Bearing shields cannot centre accurately on the edges of thin stator sheets. Each end of a bonded 31 mm core therefore gets a part that gives its shield a true seat.

- The shield's spigot is 79.97 mm across and 1.7 mm high. It must not touch the sheets behind.
- Diametral play should stay under 0.1 mm, and the finished core must measure 35 ±0.05 mm over both of these parts.
- Coil ends fill the middle out to 76 mm diameter.
- The core is 85 mm square, with a channel in each corner whose root lies 43 mm from the axis. It is made of two packs of sheets, one turned by 180° against the other. A notch in one channel wall marks each pack: 3 mm wide and 0.4 mm deep, at (-28.4, 35.7) in the pack's own axes. The part at each end lies the same way as its pack.
- M4 tie screws pass at (±37.5, ±22.5) and clamp the joint. Two 4 mm spring pins pass at (22.5, 37.5) and (-22.5, -37.5).
- The core can be held on a mandrel in its 46 mm bore.
- Needed: 10,000 a year.

Accuracy comes after bonding, not from the press. The ring is stamped from DC01, bonded to the core, then ground in its bore and on its outer face with the core on its mandrel. Steel suits the grinding wheel, where aluminium would clog it. No working flux passes here, so electrical steel would bring nothing.

The finished ring is 2 mm thick, which leaves 0.3 mm behind the 1.7 mm spigot. Two rings and 31 mm of iron make the 35 mm. Grinding the faces together removes the scatter of sheet and lacquer thickness.

An 80 H7 bore keeps the spigot's play under 0.1 mm and clears the coil ends. The ring is narrow: 3 mm at the corner channels, 2.5 mm at the middle of each side, and 1.5 mm inside the 4.5 mm screw holes. It can be, because the core backs it all round. Its outline follows the core, so the painted wall runs through.

CAD program (CadQuery, mm):

```python
"""Stator end ring. Closes the stack at each end; its bore is the shield's register, and its outer face sets the stack's length."""

import math
import cadquery as cq

SIDE = 85
HALF = SIDE / 2
CHANNEL_MOUTH = 27
CHANNEL_LEAN = 12
CHANNEL_R = 5
LOBE_R = 4
LOBE_OUT, LOBE_ASIDE = 37.5, 22.5
SCREW_PLACES = [(a * LOBE_OUT, b * LOBE_ASIDE) for a, b in ((1, 1), (-1, 1), (-1, -1), (1, -1))]
HOUSING_SCREW_PLACES = [(y, x) for x, y in SCREW_PLACES]
PIN_PLACES = HOUSING_SCREW_PLACES[::2]
M4_CLEAR = 4.5
PIN_D = 4
END_RING_T = 2  # a ring closes each end of the stack, under its paint
STACK_REGISTER_D = 80
MARK_W, MARK_DEPTH, MARK_HEIGHT = 3, 0.4, 35.7


def polar(radius, angle):
    return radius * math.cos(math.radians(angle)), radius * math.sin(math.radians(angle))


def turned(point, angle):
    (x, y), (c, s) = point, polar(1, angle)
    return x * c - y * s, x * s + y * c


def slope(angle):
    return math.tan(math.radians(angle))


def body_corners():
    root = (CHANNEL_MOUTH + HALF * slope(CHANNEL_LEAN)) / (1 + slope(CHANNEL_LEAN))
    channel = [(HALF, CHANNEL_MOUTH), (root, root), (CHANNEL_MOUTH, HALF)]
    return [turned(point, quarter) for quarter in range(0, 360, 90) for point in channel]


def mark_corners():
    """The marking notch in one channel, by which the two packs are turned against each other."""
    def on_wall(height, depth):
        return -(CHANNEL_MOUTH + (HALF - height) * slope(CHANNEL_LEAN) - depth), height

    high, low = MARK_HEIGHT + MARK_W / 2, MARK_HEIGHT - MARK_W / 2
    return [on_wall(high, 0), on_wall(high - MARK_DEPTH, MARK_DEPTH), on_wall(low + MARK_DEPTH, MARK_DEPTH), on_wall(low, 0)]


def at_root(edge):
    return abs(abs(edge.Center().x) - abs(edge.Center().y)) < 1e-4


def at_lobe(edge):
    return max(abs(edge.Center().x), abs(edge.Center().y)) > HALF - 1e-4


body = (
    cq.Workplane("XY")
    .polyline(body_corners())
    .close()
    .extrude(END_RING_T)
    .edges("|Z")
    .filter(at_root)
    .fillet(CHANNEL_R)
    .edges("|Z")
    .filter(at_lobe)
    .fillet(LOBE_R)
)

mark = cq.Workplane("XY").polyline(mark_corners()).close().extrude(END_RING_T)

result = (
    body.cut(mark)
    .faces(">Z")
    .workplane(origin=(0, 0, 0))
    .hole(STACK_REGISTER_D)
    .pushPoints(SCREW_PLACES)
    .hole(M4_CLEAR)
    .pushPoints(PIN_PLACES)
    .hole(PIN_D)
)
```
